This hub joins two folding blades to a drone's motor. From the centre of the rotor's top face, a shaft head 15 mm across stands 2.5 mm high and four M3 threads lie at ±10 and ±17 mm; each blade turns on a 10 mm steel sleeve, clamped on the hub by an M6 bolt 27 mm from the axis that reaches 12 mm below the sleeve, and a strap 10 mm above the hub ties the two bolts together. At 4,000 rpm each blade pulls outward with about 2.4 kN, while the hub passes 150 N of thrust and up to 5.5 N m; outdoors, 12,000 a year.

The blades' pull decides the material: it runs straight from one pivot to the other and is there on every flight. A drop forging in 7075-T6 lays the grain along that line. Beside the centre bore about 140 mm² is left, so even the whole 2.4 kN gives a mean of 17 MPa. The strap takes part of it and keeps the bolts from bending as cantilevers.

Each pivot has a round pad, 35 mm across at its foot and 13 mm high, so the M6 bolt has its full 12 mm of thread. The pads are hollowed from below round a threaded core to save weight.

The flange is only 4 mm thick at the M3 screws. Their heads end 6 mm below the pads' tops, so the blades fold over them. A 15.1 mm bore fits the shaft's head and centres the hub; the screws carry the torque, about 70 N each.

The sides taper by 3.5° for the die. Seats, bore and threads are milled, then the hub is anodised.

CAD program (build123d, mm):

```python
"""Propeller hub, on the rotor's axis; the rotor's top face lies at z = 41. With stock, the forging before it is machined."""

import math
from build123d import *

DRAFT = 1
CLEAR = {3: 3.4, 4: 4.5, 5: 5.3, 6: 6.2}
ROTOR_TOP = 41
SHAFT_HEAD = (15, 2.5)
BLADE_PIVOT = 27
HUB_FOOT = 45
HUB_TOP = 54
PAD_D = 35
HUB_SCREWS = [(x, y) for x in (-10, 10) for y in (-17, 17)]
STRAP_W = 24
ADD = Mode.ADD
CUT = Mode.SUBTRACT
CENTRE = ((0, 0),)


def lean(height, angle=DRAFT):
    return abs(height) * math.tan(math.radians(angle))


def both(spots):
    """The spots and their mirror images across the centre line."""
    return [(side * x, y) for x, y in spots for side in (1, -1)]


def turned(profile, at=Plane.XY, mode=ADD):
    """Corners (radius, height), revolved about the plane's normal."""
    with BuildSketch(Plane(at.origin, at.x_dir, -at.y_dir)) as section:
        Polygon(*profile, align=None)
    revolve(section.sketch, Axis(at.origin, at.z_dir), mode=mode)


def pegs(d, z0, z1, spots=CENTRE, draft=0, at=Plane.XY, mode=ADD):
    """Round bosses or holes, d across at z0, which narrow toward z1 by the draft."""
    radii = [d / 2, d / 2 - lean(z1 - z0, draft)][:: 1 if z1 > z0 else -1]
    with Locations(*[at.location * Pos(x, y, (z0 + z1) / 2) for x, y in spots]):
        if draft:
            Cone(*radii, abs(z1 - z0), mode=mode)
        else:
            Cylinder(d / 2, abs(z1 - z0), mode=mode)


def pad(outline, z0, z1, draft=0, corner=0, at=Plane.XY, mode=ADD):
    """An outline at z0, extruded to z1; it narrows that way by the draft."""
    sections = []
    for z, inset in ((z0, 0), (z1, lean(z1 - z0, draft)))[: 2 if draft else 1]:
        with BuildSketch(at.offset(z)) as section:
            Polygon(*grown(outline, -inset), align=None)
            if corner:
                fillet(section.vertices(), corner - inset)
        sections.append(section.sketch)
    if draft:
        loft(sections, ruled=True, mode=mode)
    else:
        extrude(sections[0], z1 - z0, dir=at.z_dir, mode=mode)


def grown(outline, by):
    """The outline with every side moved outward."""
    corners = [Vector(corner) for corner in outline]
    sense = math.copysign(1, sum(a.cross(b).Z for a, b in zip(corners, corners[1:] + corners[:1])))
    normals = [(b - a).normalized().cross(Vector(0, 0, sense)) for a, b in zip(corners, corners[1:] + corners[:1])]
    return [tuple(corner + (m + n) * (by / (1 + m.dot(n))))[:2] for corner, m, n in zip(corners, normals[-1:] + normals, normals)]


def box(x0, x1, y0, y1):
    return [(x0, y0), (x1, y0), (x1, y1), (x0, y1)]


def oblong(width, depth, x=0, y=0):
    return box(x - width / 2, x + width / 2, y - depth / 2, y + depth / 2)


HUB_BRIDGE, HUB_BORE, FORGE_DRAFT = HUB_FOOT + 3, SHAFT_HEAD[0] + 0.1, 3.5
stock = 0

pivots, foot, web = both([(BLADE_PIVOT, 0)]), ROTOR_TOP - stock, HUB_TOP - 3
with BuildPart(mode=Mode.PRIVATE) as pocket:
    turned([(5.8, ROTOR_TOP - 1), (PAD_D / 2 - 2.6, ROTOR_TOP - 1), (PAD_D / 2 - 3.7, web), (6.9, web)])
    fillet(pocket.edges().filter_by(GeomType.CIRCLE).group_by(Axis.Z)[-1], 3)
flare = lean(stock, FORGE_DRAFT)
with BuildPart() as part:
    pad(grown(oblong(2 * BLADE_PIVOT, STRAP_W), flare), foot, HUB_BRIDGE, FORGE_DRAFT)
    pad(grown(oblong(2 * HUB_SCREWS[-1][0], 2 * HUB_SCREWS[-1][1]), 5 + flare), foot, HUB_FOOT, FORGE_DRAFT, 5 + flare)
    pegs(PAD_D + 2 * flare, foot, HUB_TOP + stock, pivots, FORGE_DRAFT)
    fillet(part.edges().filter_by(GeomType.CIRCLE).filter_by_position(Axis.Z, HUB_BRIDGE - 0.1, HUB_BRIDGE + 0.1), 2)
    with Locations(*pivots):
        add(pocket.part, mode=CUT)
    if not stock:
        pegs(HUB_BORE, ROTOR_TOP, HUB_BRIDGE, mode=CUT)
        pegs(CLEAR[3], ROTOR_TOP, HUB_FOOT, HUB_SCREWS, mode=CUT)
        pegs(6, HUB_TOP, ROTOR_TOP, pivots, mode=CUT)

result = part.part
```
